Two of these levers grip plastic sprues, 3 to 15 mm thick, in an air gripper. One design must serve both sides, turned over. We need 2,000 a year.

Sizes are in mm from the pivot's centre; "outward" is away from the opposite jaw.

1. Pivot: a fixed, hardened 4 m6 dowel, greased, between cheeks 12.2 apart.
2. Roller: a 13 × 5 ball bearing with a 4 bore, centred 18 behind the pivot, on a 4 h6 × 12 dowel. It takes 176 N, pushing outward.
3. Gripping edge at the tip: 42 ahead and 2.3 outward. It presses with up to 67 N.
4. Spring: 8.5 outside, 20 to 34 N. The middle of its seat is 8.8 ahead and 3.6 outward. It must not slip out or catch.
5. Swing: from this position 3° outward and 13° inward. On a 5 mm sprue, 10° inward, the gripping faces should be parallel.
6. An M4 thread from the outer side is wanted for accessories.

Plastic is gripped at the tip and a roller pin is pressed in at the tail, so I want steel. 42CrMo4 bar comes at about 30 HRC and can be milled to size with no hardening afterwards. Zinc plating follows.

The gripping face lies at 10° to the back, which makes it parallel to its partner on a 5 mm sprue. The jaw tapers with it, from 10 mm deep at the hub to 3.5 mm at the tip. Two crossing sets of 90° grooves, 2 mm apart and 0.9 deep, cut the pyramid teeth.

The spring sits in a 9.8 mm pocket, 7 mm deep and square to that face, so teeth and pocket share one tilt. A small lead keeps the coil off the teeth. The M4 hole runs on through the pocket's floor. This is the weakest section, at about 65 MPa.

The tail slot is 5.2 mm wide. One ear is a push fit on the roller's dowel and only the other, at 3.98 mm, grips it. Zinc 5 to 8 µm thick would narrow each hole by 0.010 to 0.016 mm, which makes the push fit a press fit and takes much of the pivot's play. So the pivot hole and both roller pin holes are plugged during plating.

CAD program (build123d, mm):

```python
"""Jaw. Toothed lever with a forked tail; it serves on both sides. Origin: the middle of its pivot."""

import math
from build123d import *

BREAK = 0.3  # edge breaks and small lead-ins
PIVOT_PIN_D = 4
RUNNING_PLAY = 0.03  # the jaws swing, greased, in holes of the next oversize reamer
JAW_W = 12
JAW_DEPTH = 10  # at the hub
JAW_BACK = 5.8
JAW_REACH = 42
JAW_TAIL = 22
TIP_T = 3.5  # over the teeth
TIP_CHAMFER = 0.4
TAIL_CHAMFER = 3
FACE_ANGLE = 10  # toothed face to back
TOOTH_PITCH = 2
TOOTH_DEPTH = 0.9  # 90 degree grooves, which leave a land on each pyramid
TOOTH_ROWS = 18
ROLLER_ARM = 18
TAIL_SLOT_W = 5.2
TAIL_SLOT_Y = 10  # the slot's floor
POCKET_V = 32.5  # spring pocket and tapped hole: from the tip, along the toothed face
POCKET_D = 9.8
POCKET_DEPTH = 7
POCKET_LEAD = 0.5  # keeps the teeth from catching the spring's end coil
JAW_THREAD_D = 4
JAW_THREAD_MOUTH_D = 4.5
ROLLER_PIN_D = 4
ROLLER_PIN_HOLE_D = 3.98  # it is pressed into the second ear only, which lies on the anvil; the cheeks also shut it in
ROLLER_PIN_MOUTH_D = 5


def sin(degrees):
    return math.sin(math.radians(degrees))


def cos(degrees):
    return math.cos(math.radians(degrees))


def tan(degrees):
    return math.tan(math.radians(degrees))


TIP_X = JAW_BACK - TIP_T
INNER_X = JAW_BACK - JAW_DEPTH
FACE_L = (JAW_DEPTH - TIP_T) / sin(FACE_ANGLE)
JAW_OUTLINE = [
    (JAW_BACK - TIP_CHAMFER, -JAW_REACH),
    (JAW_BACK, TIP_CHAMFER - JAW_REACH),
    (JAW_BACK, JAW_TAIL - TAIL_CHAMFER),
    (JAW_BACK - TAIL_CHAMFER, JAW_TAIL),
    (INNER_X, JAW_TAIL),
    (INNER_X, FACE_L * cos(FACE_ANGLE) - JAW_REACH),
    (TIP_X, -JAW_REACH),
]
TOOTH_FACE = Plane((TIP_X, -JAW_REACH, 0), x_dir=(-sin(FACE_ANGLE), cos(FACE_ANGLE), 0), z_dir=(-cos(FACE_ANGLE), -sin(FACE_ANGLE), 0))
TOOTH_COLUMNS = JAW_W // TOOTH_PITCH
GROOVE_RUN = FACE_L + TOOTH_DEPTH / tan(FACE_ANGLE)  # where the long grooves run out of the hub
JAW_THREAD_L = TIP_T / cos(FACE_ANGLE) + POCKET_V * tan(FACE_ANGLE)  # from the tooth tips to the back
JAW_THREAD_Y = POCKET_V * cos(FACE_ANGLE) + JAW_THREAD_L * sin(FACE_ANGLE) - JAW_REACH  # its mouth on the back
SLOT_LEAD_Y = TAIL_SLOT_Y + TAIL_SLOT_W / 2  # centre of the lead-in's round end
ON_BASE = (Align.CENTER, Align.CENTER, Align.MIN)

with BuildPart() as jaw:
    with BuildSketch(Plane.XY):
        Polygon(*JAW_OUTLINE, align=None)
    extrude(amount=JAW_W / 2, both=True)
    # Pivot hole; all edges of both sides are broken
    Hole((PIVOT_PIN_D + RUNNING_PLAY) / 2)
    rims = jaw.edges().group_by(Axis.Z)
    chamfer(rims[0] + rims[-1], BREAK)
    # Holes for the roller pin: a push fit in the upper ear, a press fit in the lower one
    with Locations((0, ROLLER_ARM, JAW_W / 2)):
        CounterSinkHole(ROLLER_PIN_D / 2, ROLLER_PIN_MOUTH_D / 2, JAW_W / 2, counter_sink_angle=90)
    with Locations(Pos(0, ROLLER_ARM, -JAW_W / 2) * Rot(180, 0, 0)):
        CounterSinkHole(ROLLER_PIN_HOLE_D / 2, ROLLER_PIN_MOUTH_D / 2, JAW_W / 2, counter_sink_angle=90)
    # Slot for the roller, with a lead-in on the back
    with Locations((0, TAIL_SLOT_Y, 0)):
        Box(2 * JAW_DEPTH, JAW_TAIL, TAIL_SLOT_W, align=(Align.CENTER, Align.MIN, Align.CENTER), mode=Mode.SUBTRACT)
    with BuildSketch(Plane.YZ.offset(JAW_BACK)):
        SlotCenterPoint((JAW_TAIL, 0), (SLOT_LEAD_Y, 0), TAIL_SLOT_W + 2 * BREAK)
    extrude(amount=-3 * BREAK, taper=45, mode=Mode.SUBTRACT)
    # Pyramid teeth: two sets of vee grooves that cross
    vee = TOOTH_DEPTH * math.sqrt(2)
    with BuildSketch(Plane(TOOTH_FACE.origin, x_dir=TOOTH_FACE.x_dir, z_dir=TOOTH_FACE.y_dir)):
        with Locations((TOOTH_PITCH / 2, 0)), GridLocations(TOOTH_PITCH, 0, TOOTH_ROWS, 1, align=(Align.MIN, Align.CENTER)):
            Rectangle(vee, vee, rotation=45)
    extrude(amount=JAW_W, both=True, mode=Mode.SUBTRACT)
    with BuildSketch(Plane(TOOTH_FACE.origin, x_dir=TOOTH_FACE.y_dir, z_dir=TOOTH_FACE.x_dir).offset(-TOOTH_PITCH)):
        with GridLocations(TOOTH_PITCH, 0, TOOTH_COLUMNS + 1, 1):
            Rectangle(vee, vee, rotation=45)
    extrude(amount=GROOVE_RUN + 2 * TOOTH_PITCH, mode=Mode.SUBTRACT)
    # Spring pocket with its lead-in, and the M4 hole, square to the toothed face
    with Locations(TOOTH_FACE * Pos(POCKET_V, 0)):
        CounterBoreHole(JAW_THREAD_D / 2, POCKET_D / 2, POCKET_DEPTH)
        CounterSinkHole(POCKET_D / 2, POCKET_D / 2 + POCKET_LEAD, POCKET_DEPTH / 2, counter_sink_angle=90)
    with Locations(Pos(JAW_BACK, JAW_THREAD_Y) * Rot(0, -90, 0)):
        Cone(JAW_THREAD_MOUTH_D / 2, 0, JAW_THREAD_MOUTH_D / 2, align=ON_BASE, mode=Mode.SUBTRACT)

result = jaw.part
```
